Two upright hinges in the tail of an outdoor animatronic need pins, so 40 a year.

Measure from the middle of the hinge along its axis. A fork has two 8 mm cheeks with their inner faces at ±43.5 mm and 18.3 mm holes. Between them is a tube with two sintered bronze bushes, bore 18 mm, lying from 25 to 43 mm on each side. The hinge swings about 12° each way, some ten times a minute, and nobody will oil it. Standard 18 mm shaft circlips, 1.2 mm thick, are in stock.

At worst one cheek loads its end of the pin with 4.5 kN sideways. The pin has to slide in from one end, through finished parts, and come out again for service.

The bushes carry their own oil, but they need a smooth pin that never rusts. Paint or plating would wear off here, so I turn and grind it from 304 stainless bar.

The diameter is 17.95 mm, 0.05 less than the bore. It has no head, so it can go in from either side, and a circlip at each end holds it. The fork is 103 mm over its cheeks; the grooves' inner edges are 103.3 mm apart, so the clips go on without a squeeze. Each groove is 1.3 mm wide and 17 mm in diameter, with 4 mm of pin left beyond it. The whole pin is 114 mm long, with 1 mm lead-ins.

From the middle of a cheek to the middle of its bush is 13.5 mm. So 4.5 kN bends the pin with 61 N m, or 107 MPa, about half the yield of this steel.

The model, in build123d:

```python
"""Tail hinge pin."""

import math
from collections import namedtuple
from build123d import *

MEDIUM = 8
Hinge = namedtuple("Hinge", "pin bore flange bush knuckle length cheek groove clip lug")  # flanged sintered bushes ISO 2795, circlips DIN 471
TAIL_HINGE = Hinge(18, 24, 30, 18, 38, 80, MEDIUM, 17, 1.2, 3.9)
BUSH_FLANGE, END_PLAY, RUNNING = 3, 0.5, 0.05


def fork_gap(hinge):
    return hinge.length + 2 * (BUSH_FLANGE + END_PLAY)


def pin_grip(hinge):
    return fork_gap(hinge) + 2 * hinge.cheek


def clip_seat(hinge):
    return (pin_grip(hinge) + END_PLAY) / 2


def pin_profile(hinge):
    """A circlip groove and a lead-in at each end."""
    radius, end = (hinge.pin - RUNNING) / 2, math.ceil(pin_grip(hinge) / 2) + 5
    inner, outer = clip_seat(hinge) - 0.1, clip_seat(hinge) + hinge.clip
    upper = [(radius, inner), (hinge.groove / 2, inner), (hinge.groove / 2, outer), (radius, outer), (radius, end - 1), (radius - 1, end), (0, end)]
    return [(r, -z) for r, z in upper[::-1]] + upper


profile = pin_profile(TAIL_HINGE)

with BuildPart() as piece:
    with BuildSketch(Plane.XZ):
        Polygon(*profile, align=None)
    revolve(axis=Axis.Z)

result = piece.part
```
